- Sits on the outside of a clear acrylic door, under the four nuts that hold a latch on the inside.
- The door is a sphere, 1,000 mm in outside radius and 6 mm thick.
- Four M4 screws come through, all parallel, on a 28 by 50 mm pattern. They are parallel to the radius that passes 34 mm beside the pattern's centre, along its short side.
- The nuts are 7 mm across flats. Bearing directly on the acrylic, they would tilt by up to 3 degrees and start cracks.
- The latch pulls with about 300 N.
- Indoor use; eight a year. It should be low, since the ball rolls.

The nuts need a flat square to the screws, and the acrylic needs a seat that fits its curve. So this is a thin wedge between the two: flat outside, a 1,000 mm sphere inside. I sinter it from PA12, which forms the hollow face without a tool and is soft enough not to bite into the door.

The outline is 41 by 63 mm with 4 mm corners, 6.5 mm beyond the screws on every side, and spreads four small nuts over some 2,500 mm². As the screws stand off the sphere's own radius, the thickness runs from about 2 mm on one side to 4 mm at the far corners. Under the nuts it is 2.5 to 3.5 mm. That keeps it low on the rolling ball. The four holes are 4.5 mm, so the screws don't wedge in them.

The model, in build123d:

```python
"""Latch backer. The origin lies on the radius that the screws are parallel to, 984 from the sphere's centre. z points to that centre, so the flat for the nuts is the underside, at z = -18."""

from build123d import *

SHELL_R = 1000
LATCH_PLANE, BACKER_PLANE = 984, 1002  # from the shell's centre
BASE_SCREWS = [(x, y) for x in (20, 48) for y in (-25, 25)]
CUT = Mode.SUBTRACT
screws = BASE_SCREWS

(x0, y0), (x1, y1) = screws[0], screws[-1]
with BuildPart() as plate:
    with BuildSketch(Plane.XY.offset(LATCH_PLANE - BACKER_PLANE)):
        with Locations(((x0 + x1) / 2, 0)):
            RectangleRounded(x1 - x0 + 13, y1 - y0 + 13, 4)
        with Locations(*screws):
            Circle(4.5 / 2, mode=CUT)
    extrude(amount=6)
    with Locations((0, 0, LATCH_PLANE)):
        Sphere(SHELL_R, rotation=(0, -90, 0), mode=CUT)

result = plate.part
```
